Nitrogen behind a shock's damping oil is held in by this cap, at 12 bar when charged and up to 40 bar when hot and bottomed. It rests against a snap ring 1.5 mm thick, which sits in a 48.2 mm groove and has a 43.6 mm bore; from that ring's inner face, the reservoir's open end is 4.5 mm outward, and its 47 mm bore narrows to 46 between 24 and 25 mm inward. With the gas let out, the cap must push in 6 mm so the ring can be removed, but under pressure the ring must not be able to close. The cap carries a 42 × 2.5 mm O-ring and a filling valve with an M8 × 1 thread 8 mm long and an 11 mm hexagon. The valve stands 14.5 mm out of its seat and must not project from the reservoir. Mud and stones hit this end. Yearly quantity: 400.

Forty bar on a 47 mm bore is 6.9 kN, and the gas itself can hold the cap on its ring. A 43.4 mm step reaches into the ring with 0.1 mm a side to spare, so the ring can't close until the cap is pushed in.

The valve sets the other sizes. Its 14.5 mm sits in a recess 15 mm deep and 18 mm wide, which leaves room for a socket on the hexagon. To get that depth, a 41 mm boss passes out through the ring and ends 0.5 mm inside the reservoir's end. Above the recess, 8 mm of metal takes the thread.

The body is 19 mm long, which leaves the 6 mm to the narrowing, and its inner edge tapers to match. The O-ring has a 43 mm groove. All of it is turned from 6061 bar and anodised gold.

The part in CadQuery (millimetres):

```python
"""Reservoir cap."""

import cadquery as cq

BORE = 46
MOUTH = 47
STEP_L = 1
SLIP = 0.1
GAS_THREAD = (8, 1)
GLAND = {1: (0.8, 1.5), 1.5: (1.2, 2), 2: (1.6, 2.65), 2.5: (2, 3.15)}  # O-ring cord: depth and width of its groove
RING_GROOVE = 48.2
RING_T = 1.5
RING_W = 2.3
RING_TRAP = RING_GROOVE - 2 * RING_W - 2 * SLIP  # the cap's step stands inside the ring, which then cannot close under load
LID_BOSS, LID_BOSS_H, LID_RECESS_D = 41, 4, 18
LID_H, LID_SEAL, LID_FLOOR = 19, 11.5, 11


def cut_groove(body, inner, outer, z, width):
    ring = cq.Workplane("XY", origin=(0, 0, z)).circle(outer / 2).circle(inner / 2).extrude(width)
    return body.cut(ring)


d = MOUTH - SLIP
cap = (
    cq.Workplane("XZ")
    .polyline([
        (LID_RECESS_D / 2, -LID_BOSS_H),
        (LID_BOSS / 2, -LID_BOSS_H),
        (LID_BOSS / 2, -RING_T),
        (RING_TRAP / 2 - 0.3, -RING_T),
        (RING_TRAP / 2, -RING_T + 0.3),
        (RING_TRAP / 2, 0),
        (d / 2, 0),
        (d / 2, LID_H - STEP_L),
        ((BORE - SLIP) / 2, LID_H),
        (GAS_THREAD[0] / 2, LID_H),
        (GAS_THREAD[0] / 2, LID_FLOOR),
        (LID_RECESS_D / 2, LID_FLOOR),
    ])
    .close()
    .revolve(360, (0, 0, 0), (0, 1, 0))
    .faces("<Z")
    .edges()
    .chamfer(0.5)
)
cap = cut_groove(cap, MOUTH - 2 * GLAND[2.5][0], MOUTH, LID_SEAL, GLAND[2.5][1])

result = cap
```
